In a telescopic boom, a square steel tube slides 1,200 mm inside another at up to 150 mm/s. Near the inner tube's rear end, each of its four faces carries one sliding pad, all to one design. The inner tube measures 245 by 265 mm outside, with corners of 32 mm radius and a 16 mm wall; the outer tube's bore is 270 by 290 mm. The boom should have about 1 mm of play in all across each direction. Fully extended, the load presses one pad against the outer tube with 144 kN. Rock dust gets in, and nobody can grease here without taking the boom apart. Eighty pads a year.

With no grease to count on, I choose acetal, which runs dry on steel. The gap between the tubes is 12.5 mm on every side, so a 12 mm pad fits all four faces and leaves 1 mm of play across. Sheet isn't accurate enough for that, so the pad is faced on both sides from thicker stock.

The narrower face of the inner tube is flat for 245 - 2 x 32 = 181 mm. A pad 170 mm wide stays off the corners. At 200 mm long it carries 144 kN at 4.4 MPa.

Two M10 countersunk screws, 120 mm apart, go into the tube's wall. The countersinks are 24.4 mm across for heads of 22.4 mm, so the heads pull in 1 mm below the surface, and the pad can wear that much before steel touches steel. The corners have an 8 mm radius.

CAD program (CadQuery, mm):

```python
"""Rear pad."""

import cadquery as cq

CLEAR = {4: 4.5, 6: 6.6, 8: 9, 10: 11, 12: 13.5, 16: 17.5, 20: 22, 24: 26}  # clearance holes

PAD_L, PAD_T, PAD_BOLTS = 200, 12, [(0, -60), (0, 60)]

pad = (
    cq.Workplane("XY")
    .box(170, PAD_L, PAD_T, centered=(True, True, False))
    .edges("|Z")
    .fillet(8)
    .faces(">Z")
    .workplane(origin=(0, 0, PAD_T))
    .pushPoints(PAD_BOLTS)
    .cskHole(CLEAR[10], 2 * 12.2, 90)
)

result = pad
```
